A wall rack needs 500,000 of these a year: the peg that holds a coat, hat or bag, and also anchors the pivot screw behind it.

Take the front face of its slat as the datum. The slat is 7.5 mm thick and has a 9.5 mm through hole. A 9 mm wave washer fills the last 0.4 mm of that hole at the back and bears on the peg's inner end. A 4 mm wood screw comes in through the washer and reaches up to 17.2 mm past that end. It must hold firmly without splitting the peg or showing at the front.

In front there is room for 18.3 mm of length. Neighbouring pegs come as close as 20 mm between centres. The load is 50 N across the tip, and the peg may not work loose as the screw's squeeze fades in dry winters. Loops should not slip off. It must be cheap.

Since the screw's squeeze will fade, the peg has to be held by its own joint: a 9.4 mm tenon, 7.1 mm long, glued into the slat. A 0.3 mm chamfer leads it in, and an 11 mm shoulder stops it at the front face.

The peg stands 18 mm out and flares to a rim 15.7 mm wide, rounded to 1 mm. The flare helps to keep loops on and leaves over 4 mm between neighbours.

It is bamboo with the grain along the axis. At the shoulder, 50 × 18 = 900 N mm on the drilled tenon gives 11 MPa.

The pilot hole is 3 mm, three quarters of the screw's diameter, to avoid splitting. It is 19 mm deep, 1.8 mm more than the screw needs, and stops 6.1 mm short of the tip.

An automatic lathe turns it from rod with the tenon outward, so that tenon, shoulder, cone and pilot come from one chucking. Tumbling smooths it.

The part in CadQuery (millimetres):

```python
"""Peg. z = 0 is the tenon's inner end, 7.1 mm behind the slat's front face; +z points to the wall."""

import cadquery as cq

WASHER_SEAT = 0.4  # the tenon stops this short in its mortise, which centres the washer
SLAT_T = 7.5
MORTISE_D = 9.5
PEG_L, ROOT_D, TIP_D, RIM_R = 18, 11, 16, 1
TENON_D, TENON_L = MORTISE_D - 0.1, SLAT_T - WASHER_SEAT  # glued into a front slat, so the peg can't rock or spin
LEAD_IN = 0.3
PILOT_D, PILOT_DEPTH = 3, 19  # from the tenon's end

tip = -TENON_L - PEG_L
peg = (
    cq.Workplane("XZ")
    .polyline([(0, 0), (0, tip), (TIP_D / 2, tip), (ROOT_D / 2, -TENON_L), (TENON_D / 2, -TENON_L), (TENON_D / 2, 0)])
    .close()
    .revolve(360, (0, 0, 0), (0, 1, 0))
    .faces("<Z").edges().fillet(RIM_R)
    .faces(">Z").edges().chamfer(LEAD_IN)
    .faces(">Z").workplane().hole(PILOT_D, PILOT_DEPTH)
)

result = peg
```
